- Closes off mains and control electronics on a bench robot's rear wall from splashes and hands.
- Datum: the wall's inner face, the machine's centre line (right is plus) and the bench.
- Behind it: a supply 115 x 215 x 30 deep, centred at 120, height 322; a mains inlet at 222, height 250, 31 deep; a controller board from −162 to −32, heights 117 to 327.
- Three sockets, 31 x 12.5, point left to −171, at heights 155, 222 and 289, centred 18.4 from the wall.
- Three cable bundles up to 6 mm thick leave upward along the wall at −120, 190 and 245; foam will close round them.
- M3 threads in the wall at −174 and 277, heights 115 and 455.
- Room: heights 94 to 476, and right to 285.
- It needs an earth connection. 150 a year.

Mains lies behind this cover, so I want earthed metal without open corners: 1.5 mm DC01, laser-cut, folded into a tray, welded at the corners and powder coated.

The tray runs from −165 to 268 and from 96 to 474 mm high, which fits between the deck and the beam above. It is 45 mm deep, so the inside clears the supply by 13.5 mm, enough for wires to cross it.

Flanges 14 mm wide on the left and right take the screws. Upper and lower walls stop 0.5 mm short of the wall, so only the flanges seat. Their holes are 3.8 mm for M3, because a welded tray never comes out exact.

The left side has three 34 x 15 mm openings through which the sockets reach. The top has three notches, 14 mm wide and 14 deep from the wall, so the cover slips over wired bundles. It can't go straight on: the sockets stand 7.5 mm past the left wall's inner face, and a 6 mm bundle has only 4 mm of play to either side in its notch. So the left side goes on first, with the right side swung about 10° off the wall; once the sockets are through, the cover swings shut. A 4 mm hole in the front takes the earth stud, with bare metal round it.

The model, in build123d:

```python
"""Bay cover, lying on its flanges: x runs right from the machine's centre line, y up from the bench, z from the wall's inner face into the machine."""

from build123d import *

HANGING = (Align.CENTER, Align.CENTER, Align.MAX)
CUT = Mode.SUBTRACT
LOOSE_M3 = 3.8


def grid(xs, ys):
    return [(x, y) for x in xs for y in ys]


def pair(half, middle=0):
    return middle - half, middle + half


def row(count, pitch, middle=0):
    return [middle + (k - (count - 1) / 2) * pitch for k in range(count)]


TOP = 706
THIN = 1.5
BOARD_T = 1.6
BAY_X, BAY_Z, BAY_DEPTH, BAY_FLANGE, BAY_GAP, BAY_NOTCH, SOCKET_OPENING = (-165, 268), (96, 474), 45, 14, 0.5, 14, (17, 7.5)
BAY, CORNER_RELIEF, CORNER_GAP = (BAY_X, BAY_Z, BAY_DEPTH, BAY_FLANGE, BAY_GAP), 3.5, 0.1
BAY_HOLES, BAY_NOTCHES = grid((BAY_X[0] - 9, BAY_X[1] + 9), (115, 455)), (-120, 190, 245)
BOARD_AT = (-97, 222)
BOARD_LIFT = 10.5
SOCKETS = row(3, 67)
COVER_STUD = (160, 450)


def above(z, points):
    return [Pos(x, y, z) for x, y in points]


def block(xs, ys, zs, mode=Mode.ADD):
    with Locations([tuple(sum(span) / 2 for span in (xs, ys, zs))]):
        Box(*(abs(b - a) for a, b in (xs, ys, zs)), mode=mode)


def panel(xs, ys, radius=0, mode=Mode.ADD):
    size = abs(xs[1] - xs[0]), abs(ys[1] - ys[0])
    with Locations((sum(xs) / 2, sum(ys) / 2)):
        return RectangleRounded(*size, radius, mode=mode) if radius else Rectangle(*size, mode=mode)


def drill(places, d, depth):
    with Locations(*places):
        Cylinder(d / 2, depth, align=HANGING, mode=CUT)


def folded(middle, radius, thick):
    """The section of a bent sheet, from its middle line and inner bend radius."""
    with BuildSketch() as section:
        with BuildLine():
            FilletPolyline(*middle, radius=radius + thick / 2)
        trace(line_width=thick)
    return section.sketch


def tray_lines(xs, ys, deep, flange=0, gap=0):
    """The middle lines of a tray that is open toward z = 0: across x, with its flanges, and across y."""
    (x0, x1), (y0, y1), h = xs, ys, THIN / 2
    left, right = ([(x0 - flange, h), (x0 + h, h)], [(x1 - h, h), (x1 + flange, h)]) if flange else ([(x0 + h, 0)], [(x1 - h, 0)])
    return [*left, (x0 + h, deep - h), (x1 - h, deep - h), *right], [(y0 + h, gap), (y0 + h, deep - h), (y1 - h, deep - h), (y1 - h, gap)]


def make_tray(xs, ys, deep, *edges):
    """Its walls meet at their inner edges, and the corners are welded tight. The beads aren't drawn"""
    with BuildPart() as tray:
        for line, plane, (start, end) in zip(tray_lines(xs, ys, deep, *edges), (Plane.XZ.offset(-sum(ys) / 2), Plane.YZ.offset(sum(xs) / 2)), (ys, xs)):
            with BuildSketch(plane):
                add(folded(line, THIN, THIN))
            extrude(amount=(end - start) / 2 - CORNER_RELIEF, both=True)
            with BuildSketch(plane):
                add(folded(line, THIN, THIN))
                panel(pair(TOP), (deep - CORNER_RELIEF, deep), mode=CUT)
            extrude(amount=(end - start) / 2 - THIN - CORNER_GAP, both=True)
    return tray.part


def socket_openings():
    """Height and distance from the rear wall of the middle of each module socket."""
    return grid([BOARD_AT[1] + y for y in SOCKETS], [BOARD_LIFT + BOARD_T + 6.25])


left, top = BAY_X[0], BAY_Z[1]
with BuildPart() as cover:
    add(make_tray(*BAY))
    for y, z in socket_openings():
        block((left, left + THIN), pair(SOCKET_OPENING[0], y), pair(SOCKET_OPENING[1], z), CUT)
    for x in BAY_NOTCHES:
        block(pair(BAY_NOTCH / 2, x), (top - THIN, top), (0, BAY_NOTCH), CUT)
    drill(above(THIN, BAY_HOLES), LOOSE_M3, THIN)
    drill(above(BAY_DEPTH, [COVER_STUD]), 4, THIN)

result = cover.part
```
